The head box of a wall printer is a flat base plate with a folded cover. Its front end needs a wall that joins the two and lets the moving head out. Across is measured from the base plate's inner face, heights from the box's bottom.

- Base: M3 countersunk screws through 6 mm, at heights 25 and 110.
- Cover: 1.2 mm sheet, 135 mm high outside, inner bend radius 3 mm. Its side wall's inner face is at 80.8 mm, with M3 screws at the same heights.
- The head passes through: 10.5 to 72 mm across and 14 to 121 mm high, followed by a 1 mm hood over its top, bottom and right side.
- At full stroke a guide block hits this wall from inside, with 200 N. The block's end reaches from 3 to 12 mm across and is centred at height 80.
- 200 a year; light dust.

What is left round the head's opening is a narrow frame, and it has to take threads on two edges and the slide's end stop. That calls for plate, not sheet: 6061-T6, 6 mm thick, cut by laser and tapped in a jig.

The opening is 65 x 111 mm. It clears the head by 1 mm on the left and the hood by at least 1 mm elsewhere.

The left bar is 9.5 mm wide, and the guide block lands on its inner 6.5 mm. Taken as a beam between the base's screws, 85 mm apart, the bar sees 200 x 55 x 30 / 85 = 3,900 N mm, or 68 N/mm². That is well below the alloy's yield.

The outline is 80.8 x 132.4 mm, 0.1 mm short of the cover at top and bottom. Its two outer corners have a 3.5 mm radius, so they stay clear of the cover's 3 mm bends.

The part in CadQuery (millimetres):

```python
"""Front plate. The base plate's inner face is at x = 42; y is the height from the box's bottom."""

import cadquery as cq

PITCH = {3: 0.5, 4: 0.7, 5: 0.8, 6: 1, 8: 1.25, 12: 1}  # M12 is the fine thread

THIN_T = 6
LIFT_PLATE_X = 30
HEAD_H = 135
HEAD_W = 88
HEAD_T = 1.2
HEAD_BEND = 3
BASE_X = LIFT_PLATE_X + THIN_T
INSIDE_X, HEAD_RIGHT = BASE_X + THIN_T, BASE_X + HEAD_W
END_SCREW_Z = (25, 110)
SLIDE_Z = (14, 121)
NOSE_X = (52.5, 114)
NOSE_PLAY = 2


def panel(x, y, r):
    body = (
        cq.Workplane("XY")
        .center(sum(x) / 2, sum(y) / 2)
        .rect(x[1] - x[0], y[1] - y[0])
        .extrude(THIN_T)
    )
    return body.edges("|Z").fillet(r) if r else body


def bores(d, x, depth):
    """Bores in an end face at x; a positive depth runs towards +x."""
    return (
        cq.Workplane("YZ", origin=(x, 0, THIN_T / 2))
        .pushPoints([(z, 0) for z in END_SCREW_Z])
        .circle(d / 2)
        .extrude(depth)
    )


def tapped(m, x, depth):
    """A blind thread is drilled three pitches deeper."""
    deeper = 3 * PITCH[m] if depth > 0 else -3 * PITCH[m]
    return bores(m, x, depth).union(bores(round(m - PITCH[m], 1), x, depth + deeper))


right = HEAD_RIGHT - HEAD_T
opening = panel(
    (NOSE_X[0] - 1, NOSE_X[1] + NOSE_PLAY + 0.5),
    (SLIDE_Z[0] - NOSE_PLAY, SLIDE_Z[1] + NOSE_PLAY),
    2,
)
plate = (
    panel((INSIDE_X, right), (HEAD_T + 0.1, HEAD_H - HEAD_T - 0.1), 0)
    .edges("|Z and >X")
    .fillet(HEAD_BEND + 0.5)
    .cut(opening)
    .cut(tapped(3, INSIDE_X, 5.5))
    .cut(tapped(3, right, -6.5))
)

result = plate
```
